Design a 20 litre tank for crop chemicals that drops into a drone's frame and is weighed there, so it may only rest. Heights are from the ground, x forward, y left.

- Supports: three round buttons, 16 mm across, tops at z = 602, at (24, ±165) and (194, 0).
- Room: side beams' inner faces at y = ±152, their tops falling 10° forward from z = 590 at x = -66; battery and its guides behind x = -67; a flow meter and its screws behind x = 6, up to z = 446.
- Filler: mouth at (45, 120, 764), leaning 9° outward, 100 mm across, with a 6 mm pitch thread for a cap.
- Outlet: 24 mm hole at the lowest point, z = 287, x = 45, y = 0, in a 44 mm threaded stub, 6 mm pitch.
- Two pumps hang from M4 bolts along x at (45, ±96, 298).

The liquid weighs 200 N. 20,000 a year.

A closed vessel with necks at top and bottom, for chemicals, is blow-moulded HDPE. The wall is 3.5 mm.

The shape follows the frame. A narrow belly hangs between the beams, and above them a head widens to 364 mm, forming a shoulder over the buttons. Inside the walls that gives about 20 litres when filled to the neck.

Three pockets in the shoulder, 6 mm deep and with 1.5 mm of play, drop over the buttons. Each is open toward the way its mould half leaves; together they locate the tank all round without a fastener. Between the side pockets' inner walls, 311 mm apart, the play adds up to 3 mm. Blow-moulded HDPE varies by about 0.5%, or 1.6 mm, and when 30 K warmer it grows 1.2 mm more than the aluminium frame, which makes 2.8 mm. With a play of 0.6 mm, or 1.2 mm in all, the tank could wedge on the buttons' edges and be weighed wrongly. The tank can slide back 1.5 mm, and spread and heat add 0.9 mm between the side pockets and the head's rear wall. That wall therefore stands at x = -64, 3 mm from the room of the battery's guides, and 0.6 mm is left. At x = -66 it could reach into that room, and the 2 mm cost under 0.1 litre.

The mould parts at x = 45, through both filler and outlet. Their threads are beads, 2.5 mm high, that release from the two halves. On the same plane the mould pinches two solid tabs, 3.5 mm thick, for the pumps, so these need no welded brackets.

A scoop in each flank stiffens it against bulging. It widens toward the front, the way its mould half leaves, from 58 mm high at x = 66. If it narrowed by as much, the mould would hook behind its upper and lower walls by up to 3 mm. The outlet and the tab holes are drilled afterwards in a jig.

The model, in build123d:

```python
"""Tank. The result's origin is the middle of the filler's mouth, with z outward along the neck, 9 degrees from upright."""

import functools
from math import atan2, cos, radians, sin, tan
from build123d import *

ADD = Mode.ADD
CUT = Mode.SUBTRACT
SIDES = (-1, 1)  # right, left
PITCH = {3: 0.5, 4: 0.7, 5: 0.8, 6: 1, 8: 1.25, 24: 2}  # ISO 261: coarse, and M24 fine
CLEAR = {3: 3.4, 3.5: 3.9, 4: 4.5, 5: 5.5}  # ISO 273 medium
FRAME_HEIGHT, FRAME_SLOPE = 550, 10
BEAM_Y = 165
BEAM_H = 55
CROSS_TOP = 32
CELL_BALL_Z = 16
CELL_BALL = 12
FRONT_CELL_X = 184
CELL_SPACER = 25
BUTTON_R, POCKET, POCKET_PLAY = 8, 6, 1.5  # the play takes up the moulding's spread and its growth by heat
SIDE_CELL_X = FRONT_CELL_X - (CROSS_TOP + CELL_SPACER - BEAM_H / 2) / tan(radians(FRAME_SLOPE))  # level with the front one
FRAME = Pos(0, 0, FRAME_HEIGHT) * Rot(0, FRAME_SLOPE, 0)
LOAD_CELLS = [FRAME * Pos(SIDE_CELL_X, side * BEAM_Y, BEAM_H / 2) for side in SIDES] + [FRAME * Pos(FRONT_CELL_X, 0, CROSS_TOP + CELL_SPACER)]
SHOULDER_Z = (LOAD_CELLS[0] * Pos(0, 0, CELL_BALL_Z)).position.Z + CELL_BALL - POCKET
TANK_SEAM, TANK_WALL, TANK_TOP, TANK_FLOOR, TANK_EDGE, SCOOP_Y = 45, 3.5, 730, 305, 7, 131
TANK_HEAD = [(SHOULDER_Z, -64, 205, 160, 182, 88, 26), (700, -63, 178, 156, 180, 94, 26), (720, -58, 166, 150, 175, 90, 21), (TANK_TOP, -42, 148, 136, 162, 80, 10)]
TANK_BELLY = [(TANK_FLOOR, 12, 126, 98, 112, 100, 14), (340, 10, 156, 120, 138, 120, 22), (450, 8, 174, 126, 146, 118, 22), (520, -4, 174, 130, 146, 100, 22),
              (SHOULDER_Z - 5, -22, 178, 140, 151, 84, 22), (SHOULDER_Z + 8, -34, 190, 150, 164, 91, 34)]
NECK_Y = 120
NECK_Z = 764
NECK_TILT = 9
NECK_D = 100
NECK_L = 20
NECK_PITCH = 6
SUMP_D = 44
SUMP_Z = 287
SUMP_PITCH = 6
OUTLET_D = 24
BEAD_W = 3.2
BEAD_FLANK = 12
BEAD_H = 2.5
SLING_Y = 96
SLING_Z = 298
TAB_T = 3.5
NECK = Pos(TANK_SEAM, NECK_Y, NECK_Z) * Rot(-NECK_TILT, 0, 0)
ALONG_X, ALONG_Y = Plane.YZ, Plane((0, 0, 0), (1, 0, 0), (0, -1, 0))  # sketches in (y, z) rising along +x, and in (x, z) rising along -y


def point(place, *xyz):
    return (place * Pos(*xyz)).position


def way(place, *xyz):
    return (point(place, *xyz) - place.position).normalized()


def outline(corners, r=0, inset=0):
    """A polygon with rounded corners, drawn smaller by inset."""
    corners = list(corners)
    if sum(a[0] * b[1] - a[1] * b[0] for a, b in zip(corners, corners[1:] + corners[:1])) < 0:
        corners.reverse()
    if inset:
        old = [Vector(c) for c in corners]
        inward = [Vector(0, 0, 1).cross(b - a).normalized() for a, b in zip(old, old[1:] + old[:1])]
        corners = [c + (inward[k - 1] + inward[k]) * (inset / (1 + inward[k - 1].dot(inward[k]))) for k, c in enumerate(old)]
    with BuildSketch() as shape:
        Polygon(*corners, align=None)
        if r:
            fillet(shape.vertices(), r - inset)
    return shape.sketch


def oblong(x0, x1, y0, y1, r=0, inset=0):
    return outline([(x0, y0), (x1, y0), (x1, y1), (x0, y1)], r, inset)


def panel(length, width, r=0, inset=0):
    return oblong(-length / 2, length / 2, -width / 2, width / 2, r, inset)


def both_sides(half):
    return list(half) + [(x, -y) for x, y in reversed(half)]


def prism(sketch, z0, z1, draft=0, on=Plane.XY, mode=ADD):
    """Extrudes a sketch from z0 to z1, narrowing by the draft."""
    solid = extrude(sketch, amount=abs(z1 - z0), taper=draft, mode=Mode.PRIVATE)
    add((solid if z1 > z0 else solid.mirror(Plane.XY)).moved(on.offset(z0).location), mode=mode)


def turned(profile, at=((0, 0),), on=Plane.XY, mode=ADD, r=0):
    """Revolves a profile of (radius, z) about each place."""
    solid = revolve(Plane.XZ * outline(profile, r), Axis.Z, mode=Mode.PRIVATE)
    add([solid.moved(on.location * Pos(x, y, 0)) for x, y in at], mode=mode)


def post(d, z0, z1, draft=0, at=((0, 0),), on=Plane.XY, mode=ADD):
    """Round bosses or holes, d across at z0 and narrowing by the draft."""
    turned([(0, z0), (d / 2, z0), (d / 2 - abs(z1 - z0) * tan(radians(draft)), z1), (0, z1)], at, on, mode)


def hole(at, along, d, depth, place=Location(), tap=False, ream=False, **more):
    """A machined hole: d is its finished size, or its thread; more may give a fine pitch or a countersink."""
    return {"at": point(place, *at), "along": way(place, *along), "d": d, "depth": depth, "tap": tap, "ream": ream, "pitch": tap and PITCH[d], **more}


def drill(holes):
    """Cuts the holes; under a thread the tap drill runs on for three pitches."""
    with BuildPart() as tools:
        for h in holes:
            r, deep = h["d"] / 2, h["depth"]
            core, end = (r - h["pitch"] / 2, deep + 3 * h["pitch"]) if h["tap"] else (r, deep)
            step = [(core, deep), (core, end)] if h["tap"] else []
            mouth = [(h["countersink"] / 2 + 1, -1), (r, h["countersink"] / 2 - r)] if "countersink" in h else [(r, -1)]
            turned([(0, -1), *mouth, (r, deep), *step, (0, end + 0.6 * core)], on=Plane(h["at"], z_dir=h["along"]))
    add(tools.part, mode=CUT)


def lofted(sections, mode=ADD):
    loft([s.face() for s in sections], ruled=True, mode=mode)


def tank_stage(rows, inset):
    """One of the tank's three stages, its lower edge rounded; inset is measured square to each wall."""
    plans = [[Vector(c) for c in both_sides([(rear, a), (TANK_SEAM, b), (front, c)])] for _, rear, front, a, b, c, _ in rows]

    def outward(k, e):
        return Vector(0, 0, 1).cross(plans[k][e] - plans[k][e - 1]).normalized()

    def lean(k, e):
        """How far wall e leans inward above row k."""
        if not 0 <= k < len(rows) - 1:
            return radians(-90 if k < 0 else 90)
        return atan2((plans[k][e] + plans[k][e - 1] - plans[k + 1][e] - plans[k + 1][e - 1]).dot(outward(k, e)) / 2, rows[k + 1][0] - rows[k][0])

    def section(k):
        under, over = (sum(lean(j, e) for e in range(6)) / 6 for j in (k - 1, k))
        drop, walls = inset * sin((over + under) / 2) / cos((over - under) / 2), [j for j in (k - 1, k) if 0 <= j < len(rows) - 1]
        steps = [sum((inset - drop * sin(lean(j, e))) / cos(lean(j, e)) for j in walls) / len(walls) for e in range(6)]
        corners = []
        for e in range(6):
            a, b = outward(k, e - 1), outward(k, e)
            corners.append(plans[k][e - 1] - Vector(0, 0, 1).cross(a * steps[e] - b * steps[e - 1]) / a.cross(b).Z)
        return Pos(0, 0, rows[k][0] - drop) * outline([(c.X, c.Y) for c in corners], rows[k][-1] - sum(steps) / 6)

    with BuildPart() as stage:
        lofted([section(k) for k in range(len(rows))])
        fillet(stage.edges().group_by(Axis.Z)[0], TANK_EDGE - inset)
    return stage.part


def bead(r, height, pitch, z, turns):
    """A moulded right-hand thread that stands off a wall at radius r and rises from z."""
    sunk = -0.3 if height > 0 else 0.3
    root, tip = (BEAD_W / 2 + rise * tan(radians(BEAD_FLANK)) for rise in (0.3, -abs(height)))
    with BuildPart() as thread:
        with BuildLine():
            Helix(pitch, pitch * turns, r, (0, 0, z))
        with BuildSketch(Plane.XZ):
            add(outline([(r + sunk, z - root), (r + 0.98 * height, z - tip), (r + height, z), (r + 0.98 * height, z + tip), (r + sunk, z + root)]))
        sweep(is_frenet=True)
    return Rot(0, 0, BEAD_START) * thread.part


NECK_THREAD, SUMP_THREAD, BEAD_START = -12, SUMP_Z + 2.2, 80


def button_pocket(cell, grown):
    """Over a load cell's button, open the way that the mould's half leaves. The three hold the tank in its place all round."""
    x, y, _ = point(cell, 0, 0, CELL_BALL_Z)
    away, outward = (200 if x > TANK_SEAM else -200), 40 * round(y / BEAM_Y)

    def plan(z):
        r = BUTTON_R + POCKET_PLAY + 1.1 * grown + 0.4 * (POCKET - z)
        return Pos(x + away / 2, y + outward / 2, SHOULDER_Z + z) * panel(abs(away) + 2 * r, abs(outward) + 2 * r, r - 2)

    with BuildPart() as pocket:
        lofted([plan(-2 - grown), plan(POCKET + grown)])
        if grown:
            fillet(pocket.edges().group_by(Axis.Z)[-1], grown)
    return pocket.part


@functools.cache
def tank_body(inset=0):
    """The tank's outside or its room, about the mouth of its neck."""
    r, sump, knee = NECK_D / 2 - inset, SUMP_D / 2 - inset, 0.41 * inset
    with BuildPart() as neck:
        turned([(0, -NECK_L - 40 - knee), (r + 40, -NECK_L - 40 - knee), (r - 2, 2 - NECK_L - knee), (0, 2 - NECK_L - knee)], on=Plane(NECK))
    with BuildPart() as body:
        add([tank_stage(rows, inset) for rows in (TANK_HEAD, TANK_BELLY)])
        for side in SIDES:  # a scoop stiffens each flank, and widens the way that the mould's half leaves
            lofted([ALONG_Y.offset(side * y) * outline([(66, 394), (146, 376), (146, 470), (66, 452)], 8, -grown) for y, grown in ((SCOOP_Y - inset, knee), (SCOOP_Y + 20, 20 + inset + knee))], CUT)
        for cell in LOAD_CELLS:
            add(button_pocket(cell, inset), mode=CUT)
        add(neck.part & tank_stage([(z, *TANK_HEAD[2][1:]) for z in (680, 790)], inset + 2))
        post(2 * r, -40, inset, on=Plane(NECK))
        turned([(0, TANK_FLOOR + 5), (sump + 8 - knee, TANK_FLOOR + 5), (sump, TANK_FLOOR - 3 + knee), (sump, SUMP_Z + inset), (0, SUMP_Z + inset)], [(TANK_SEAM, 0)])
        if not inset:
            for side in SIDES:  # pinched tabs carry the pumps
                prism(oblong(side * SLING_Y - 9, side * SLING_Y + 9, SLING_Z - 7, TANK_FLOOR + 3, 2), TANK_SEAM - TAB_T / 2, TANK_SEAM + TAB_T / 2, on=ALONG_X)
            add([NECK * bead(r, BEAD_H, NECK_PITCH, NECK_THREAD, 1.55), Pos(TANK_SEAM, 0, 0) * bead(sump, BEAD_H, SUMP_PITCH, SUMP_THREAD, 1.3)])
    return Plane(NECK).to_local_coords(body.part)


SLING_BOLTS = [(side * SLING_Y, SLING_Z) for side in SIDES]
TANK_HOLES = [hole((TANK_SEAM, 0, SUMP_Z), (0, 0, 1), OUTLET_D, 6, NECK.inverse()), *(hole((TANK_SEAM + TAB_T / 2, y, z), (-1, 0, 0), CLEAR[4], TAB_T + 1, NECK.inverse()) for y, z in SLING_BOLTS)]

with BuildPart() as tank:
    add(tank_body())
    add(tank_body(TANK_WALL), mode=CUT)
    drill(TANK_HOLES)

result = tank.part
```
